Fuse indicators behind a switch's door must be readable, while live metal at 690 V stays out of reach. Datum: door face, z 0, depth positive; x across, y up.

1. Seat: a recess 1.5 deep, 94.8 wide from y −30.2 to 40.7, then 79.4 wide up to y 54.2.
2. Round its lower end and both sides runs a groove 1.7 wide and 6.2 deeper than the recess.
3. At y 0 on each side, an opening 10.6 long passes through the door. Its outer wall is at |x| 47.5 and ends in an edge 13 deep.
4. Live lugs lie 4 mm behind the face, out to |x| 43 and between |y| 22.5 and 24.5. The way round the pane's edge must be at least 14 mm.
5. It fits from the front without tools and stays flush.
6. Needed: 60,000 a year.

A flat pane would leave only a few millimetres between the outer lugs and the air at its side edges. I turn a rim 6 mm down into the groove, 1.3 mm thick, so the way from lug to face goes down and up again and comes to 16 mm or more. At the top the edge is already 16 mm from the lugs, and no rim is needed.

Flame-retardant polycarbonate is clear and tough, and injection moulding in a polished tool gives pane, rim and snaps in one shot. The pane is 1.5 mm thick and fills the recess flush, with 0.2 mm of play round it.

Two legs, 10 mm wide, reach through the side openings and catch behind the edges with 0.85 mm barbs. Each bends about 0.6 mm over 12 mm of length on the way in, about 0.8% strain, which the material takes easily. The rim stops short of the legs so that they can bend freely. These gaps begin 16 mm from the lugs, so the way stays long enough there too.

CAD program (CadQuery, mm):

```python
"""Window. Z points out of the door, whose face is at Z = 76: the brief's depth is 76 - Z."""

import cadquery as cq

LENGTH = 204
DRAFT = 0.6
FACE = 76
PANE_X = 47.2
PANE_Y = (-30, 40.5)
PANE_T = 1.5
PANE_TAB = (39.5, 54)
PANE_RIM = 1.3
PANE_DIP = 6
BARB, BARB_Z, LEG_W = 0.85, 63, 10
PANE_Z = FACE - PANE_T


def span(half, middle=0):
    return middle - half, middle + half


def pad(x, y, z, draft=DRAFT):
    """A block over the spans x and y at z[0], which narrows by the draft toward z[1]."""
    way = 1 if z[1] > z[0] else -1
    plane = cq.Plane((sum(x) / 2, sum(y) / 2, z[0]), (1, 0, 0), (0, 0, way))
    return cq.Workplane(plane).rect(x[1] - x[0], y[1] - y[0]).extrude(abs(z[1] - z[0]), taper=draft)


inner, tip, rim = PANE_X - PANE_RIM, BARB_Z - 2.5, (PANE_Z, PANE_Z - PANE_DIP)
below, above = span(LEG_W / 2 + 1.5)
leg = [(inner, PANE_Z), (inner + 0.2, tip), (PANE_X, tip), (PANE_X + BARB, BARB_Z - 0.7), (PANE_X + BARB, BARB_Z - 0.1),
       (PANE_X + 0.15, BARB_Z - 0.1), (PANE_X, PANE_Z)]

# one side: the snap leg, with the rim before and behind it
side = (
    cq.Workplane("XZ")
    .polyline(leg)
    .close()
    .extrude(LEG_W / 2, both=True)
    .intersect(pad(span(LENGTH), span(LEG_W / 2), (PANE_Z, tip)))
    .union(pad((inner, PANE_X), (PANE_Y[0], below), rim))
    .union(pad((inner, PANE_X), (above, PANE_Y[1]), rim))
)

window = (
    pad(span(PANE_X), PANE_Y, (PANE_Z, FACE))
    .union(pad(span(PANE_TAB[0]), (0, PANE_TAB[1]), (PANE_Z, FACE)))
    .union(pad(span(PANE_X), (PANE_Y[0], PANE_Y[0] + PANE_RIM), rim))
    .union(side)
    .union(side.mirror("YZ"))
)

result = window
```
